Needed: 800,000 a year, four to an aircraft. This shaft carries a small drone's rotor and the gear that drives it. Heights in mm from the closed floor under the lower bush.

- Two sintered bushes, bore 1.5: heights 0 to 1.0 and 6.8 to 7.8.
- Gear between them, heights 1.1 to 6.75, bore 1.44, pressed on.
- Rotor hub above, from height 9.2, bore 1.28 and 2.7 deep with a 45° lead-in 0.1 deep, pressed on from the top. Its height must be fixed by the shaft.
- The gear is fitted first; the shaft's upper end then passes through the upper bush.
- Torque 2.4 mN m at full throttle and 7.8 stalled; lift 0.26 N; 12,200 rpm.
- End float 0.1 downward; the shaft must not touch the floor.

At 800,000 a year, a shaft headed from stainless wire wastes almost nothing, where turning would make chips of it.

The body is 1.46 mm across, which leaves 0.04 mm of play in the bushes and 0.02 mm of grip in the gear. That grip can't be relied on: a moulded bore may stray by as much, and a loose gear slips on the shaft. So the body has a straight knurl from 1.8 to 5.6 mm from the lower end, 1.50 mm across its ridges, which still leaves 0.04 mm of bite in a bore of 1.46. It lies wholly inside the gear, clear of both bushes. The shaft is 11.5 mm long and starts 0.2 mm above the floor, so it stays clear when the float is taken up.

At 9.0 mm from its lower end it steps down to a 1.3 mm nose. The step is a square shoulder that the hub is pressed against, and fixes the hub's height once the hub's lead-in is cut as below. A taper, 0.08 mm a side over 0.2 mm, wedges the plastic hub open instead: 0.1 mm too far down stretches the bore by 0.08 mm, or 6%.

The shoulder needs a flat to meet. The hub's lead-in, 0.1 mm deep, opens its bore to 1.48 mm, wider than the body, so the hub's designer is asked to cut it to 0.03 mm. The mouth is then 1.34 mm across, which leaves 0.06 mm of flat on the ledge all round. The step's corners stay within 0.03 mm, so that the inner one clears the lead-in and the outer one leaves half of that flat. Heading alone leaves them rounder, so a light turning cut squares the step before the knurls are rolled.

The thinner nose also lets a knurl for the hub's grip, 1.34 mm across its ridges, pass the 1.5 mm bush. Both knurls are rolled on after heading. In a stall the nose sees 16 x 7.8 / (π x 1.3³) = 18 MPa in shear, which is little for this steel. Both ends are pointed to start the press fits.

The model, in FreeCAD:

```python
"""Rotor shaft, upright, with z from its lower end, 0.2 above the floor under the lower bush.

SHAFT_Z and STEM_Z, the undersides of shaft and hub, are counted from the arm's seam, 2.7 above that floor.
"""

import FreeCAD as App
import Part
from FreeCAD import Vector

BUSH_BORE = 1.5
SHAFT_PLAY = 0.04
SHAFT_L = 11.5
SHAFT_Z = -2.5
SHAFT_D = BUSH_BORE - SHAFT_PLAY
NOSE_D = 1.3  # the shaft's end in the hub, thin enough for its knurl to pass the upper bush
STEM_Z = 6.5
KNURLS = ((1.8, 5.6, SHAFT_D), (9.3, 11.2, NOSE_D))  # under the gear and the hub: z from and to, and the diameter that the ridges stand on
RIDGES, RIDGE_H = 16, 0.02


def outline(points):
    """A face through points."""
    return Part.Face(Part.makePolygon(points + points[:1]))


def turned(profile):
    """A profile (radius, z) revolved about the z axis, its seam turned to lie between two ridges."""
    face = outline([Vector(r, 0, z) for r, z in profile])
    face.rotate(Vector(0, 0, 0), Vector(0, 0, 1), 13)
    return face.revolve(Vector(0, 0, 0), Vector(0, 0, 1), 360)


SHOULDER = STEM_Z - SHAFT_Z  # the hub is pressed down to it
SHAFT_PROFILE = [
    (0, 0), (SHAFT_D / 2 - 0.12, 0), (SHAFT_D / 2, 0.2), (SHAFT_D / 2, SHOULDER), (NOSE_D / 2, SHOULDER),
    (NOSE_D / 2, SHAFT_L - 0.2), (NOSE_D / 2 - 0.12, SHAFT_L), (0, SHAFT_L),
]

shaft = turned(SHAFT_PROFILE)
ridges = []
for z0, z1, d in KNURLS:
    tip = d / 2 + RIDGE_H
    ridge = outline([Vector(tip, 0, z0), Vector(tip - 0.06, 0.06, z0), Vector(tip - 0.06, -0.06, z0)]).extrude(Vector(0, 0, z1 - z0))
    for k in range(RIDGES):
        ridges.append(ridge.rotated(Vector(0, 0, 0), Vector(0, 0, 1), k * 360 / RIDGES))

result = shaft.fuse(ridges).removeSplitter()
Part.show(result)
```
